Spring drives are mounted on the front of a sealed stainless gas tank, each on four of these supports.

- Tank wall: stainless 304, 3 mm, not to be pierced.
- Drive plate: its back lies 32 mm in front of the wall. An M8 stud comes through it and reaches 12 mm further.
- Load: when a drive hits its buffer, each support takes 2.5 kN across its axis, acting 44 mm from the wall.
- The joint to the tank must stay gas-tight for 30 years.
- Indoors, unpainted.
- 7,200 a year.

The length is given, 24 mm: the 32 mm to the wall less the 8 mm base on which the support stands. The diameter follows from the blow. At the base the moment is 2,500 × 36 = 90,000 N mm. A 25 mm round has a section modulus of 1,534 mm³, so it sees 59 MPa, which leaves a good margin for shock. It also gives the weld a 79 mm run.

The wall is the weak place. A support that stood straight on it would bring in 2,500 × 44 = 110,000 N mm. Round a 25 mm foot this moment bends the 3 mm sheet at 0.95 × 110,000 / (12.5 × 3²) = 930 MPa, and 304 yields at about 210, so the blow would dent the wall and could crack it. A drive's four supports therefore stand on one common base, a plate of 304, 280 × 334 mm and 8 mm thick, seam-welded to the wall and cut out 70 mm across round the shafts. It is asked of the tank's designer. On the fuse feeder's drive the cut-out round the switch shaft must be 160 mm across, because the trip spring's pins swing there only 4 mm off the wall. With the lever of 36 mm the plate sees 0.95 × 90,000 / (12.5 × 8²) = 107 MPa. At the base's rim the four supports' 4 × 110,000 = 440,000 N mm passes into the wall, where the tank's inner rib crosses behind the base. This channel, 60 × 40 mm in 3 mm sheet, has with its strip of wall a section modulus of about 7,900 mm³, and would see 56 MPa if it took the whole moment alone.

The thread is M8, 16 mm deep, so the stud's 12 mm never bottoms. The tapping drill goes 20 mm deep, and about 11 mm of metal, 3 of the support and 8 of the base, stays between its point and the tank. The hole therefore can't become a leak.

It is turned from 304 bar, which welds to the base without a mixed joint and is passivated with the tank. The outer end has a 1 mm chamfer. One turning operation makes the whole part, thread included, which suits 7,200 a year.

The model, in build123d:

```python
"""Drive boss. z = 0 is its outer end, against the drive plate; z runs toward the tank, whose wall is at z = 32.
Its foot is welded on the common base of a drive's four bosses, at z = 24."""

import math
from build123d import *

PITCH = {3: 0.5, 4: 0.7, 5: 0.8, 6: 1, 8: 1.25, 10: 1.5, 12: 1.75, 16: 2}  # ISO coarse threads
TANK_FRONT = 170
BASE_T = 8  # the common base, which keeps the blow from bending the tank's 3 mm wall
PLATE_T = 4
REAR_PLATE_Y = 134
GLAND_Y = (REAR_PLATE_Y + PLATE_T, 185)


def outline(*points):
    """A face through (u, v) or (u, v, corner radius)."""
    if sum(a[0] * b[1] - a[1] * b[0] for a, b in zip(points, points[1:] + points[:1])) < 0:
        points = points[::-1]
    corners = []
    for before, here, after in zip(points[-1:] + points[:-1], points, points[1:] + points[:1]):
        corner, radius = Vector(*here[:2]), here[2] if len(here) > 2 else 0
        if not radius:
            corners.append([corner])
            continue
        back, on = (Vector(*before[:2]) - corner).normalized(), (Vector(*after[:2]) - corner).normalized()
        half = math.radians(back.get_angle(on)) / 2
        leg, rise = radius / math.tan(half), radius / math.sin(half) - radius
        corners.append([corner + back * leg, corner + (back + on).normalized() * rise, corner + on * leg])
    edges = []
    for here, after in zip(corners, corners[1:] + corners[:1]):
        if len(here) > 1:
            edges.append(Edge.make_three_point_arc(*here))
        if (after[0] - here[-1]).length > 1e-6:
            edges.append(Edge.make_line(here[-1], after[0]))
    return Face(Wire(edges))


def profile(*points):
    """Half a section in radius and z, to be revolved about z."""
    return Plane.XZ * outline(*points)


def steps(start, *lands, bore=0):
    """The profile of a stepped shaft: each land is a diameter and the z at which it ends."""
    points, z = [(bore / 2, start)], start
    for d, end in lands:
        points += [(d / 2, z), (d / 2, end)]
        z = end
    return profile(*points, (bore / 2, z))


def rims(builder, *circles):
    """The round edges about z, each named by its diameter and height."""
    return [edge for edge in builder.edges().filter_by(GeomType.CIRCLE) for d, z in circles
            if abs(2 * edge.radius - d) + (edge.arc_center - Vector(0, 0, z)).length < 0.005]


def tap_drill(d, deep, pitch=None):
    """Diameter and depth of the hole for a blind thread."""
    pitch = pitch or PITCH[d]
    return round(d - pitch, 1), deep + math.ceil(2.5 * pitch)


def drilled(mouth, way, *lands):
    """The profile of a blind hole that runs up (1) or down (-1) z: each land is a diameter and a depth; it ends in the drill's point."""
    points, z = [(0, mouth)], mouth
    for d, deep in lands:
        points += [(d / 2, z), (d / 2, mouth + way * deep)]
        z = mouth + way * deep
    return profile(*points, (0, z + way * lands[-1][0] / 2 * math.tan(math.radians(20))))


def tapped(mouth, way, d, deep, pitch=None):
    return drilled(mouth, way, (d, deep), tap_drill(d, deep, pitch))


DRIVE_BOSS_D, PILLAR_TAP = 25, (8, 16)  # outside diameter; thread and depth of the tapped hole

with BuildPart() as boss:
    revolve(steps(0, (DRIVE_BOSS_D, TANK_FRONT - BASE_T - GLAND_Y[0])))
    chamfer(rims(boss, (DRIVE_BOSS_D, 0)), 1)
    revolve(tapped(0, 1, *PILLAR_TAP), mode=Mode.SUBTRACT)

result = boss.part
```
